This part holds down the lid of a drone: turned a quarter turn from below the belly, it hooks over the lid's rim. Heights count from the underside of its hand knob, which is 13 mm high, has a 4.1 mm bore, and is locked by an M3 set screw at height 6.5, square to the hook. Above it come a rubber grommet of 3.7 mm bore at about 15 and a 4.3 mm hole in the body's flange, whose top is at 115.3. The rim's edge is 11 mm from the turning axis, and its groove bottoms at 122.3. The lid's skin comes within 21.9 mm of the axis at 126.3. A seal lifts the rim with 10 N at each latch. Outdoors; 600 a year.

One bent rod does the work of shaft and hook. I use 4 mm 5052-H32, which bends cold round an 8 mm centreline radius, and anodise it against weather.

The shank is straight for 116.3 mm, so after the bend the hook's underside lies at 122.3, in the groove. The hook reaches 20 mm from the axis. Less its 1.5 mm cone, that overlaps the rim by 7.5 mm and still clears the lid's skin. The coned ends help it through the grommet and up onto the rim.

With 10 N near the tip, 18.5 mm out, the bend sees 0.19 N m. Over a section modulus of 6.3 mm³ that is about 30 MPa, far below yield. A flat 0.5 mm deep and 11 mm long at the foot takes the set screw, so the knob cannot slip round.

The model, in FreeCAD:

```python
"""Latch rod. Runs up from the belly through a lug of the flange. Its bent end turns over the lid ring; a flat at its foot takes the knob's set screw."""

import FreeCAD as App
import Part
from FreeCAD import Vector

BELLY_Z, FLANGE_Z = -50, 50.8
KNUCKLE_D = 4.5
RING_Z = FLANGE_Z + KNUCKLE_D
RING_T = 3
LATCH_D = 4
LATCH_BEND = 8
LATCH_REACH = 20
LATCH_TIP = 1.5
LATCH_FLAT = 0.5
FLAT_L = 11
DETENT = 0.5
LIP_T = 1.5
KNOB_H = 13
KNOB_Z = BELLY_Z - LIP_T - KNOB_H
LATCH_SHANK = RING_Z + RING_T - DETENT + LATCH_D / 2 - LATCH_BEND - KNOB_Z

shank = Part.makeCylinder(LATCH_D / 2, LATCH_SHANK)
section = Part.Face(Part.Wire(Part.makeCircle(LATCH_D / 2, Vector(0, 0, LATCH_SHANK))))
bend = section.revolve(Vector(LATCH_BEND, 0, LATCH_SHANK), Vector(0, 1, 0), 90)
arm = Part.makeCylinder(
    LATCH_D / 2,
    LATCH_REACH - LATCH_BEND,
    Vector(LATCH_BEND, 0, LATCH_SHANK + LATCH_BEND),
    Vector(1, 0, 0),
)
rod = shank.multiFuse([bend, arm]).removeSplitter()

ends = [e for e in rod.Edges if e.CenterOfMass.z < 0.01 or e.CenterOfMass.x > LATCH_REACH - 0.01]
rod = rod.makeChamfer(LATCH_TIP, ends)

flat = Part.makeBox(LATCH_D, LATCH_D, FLAT_L, Vector(-LATCH_D / 2, LATCH_D / 2 - LATCH_FLAT, 0))
rod = rod.cut(flat)

result = rod
Part.show(result)
```
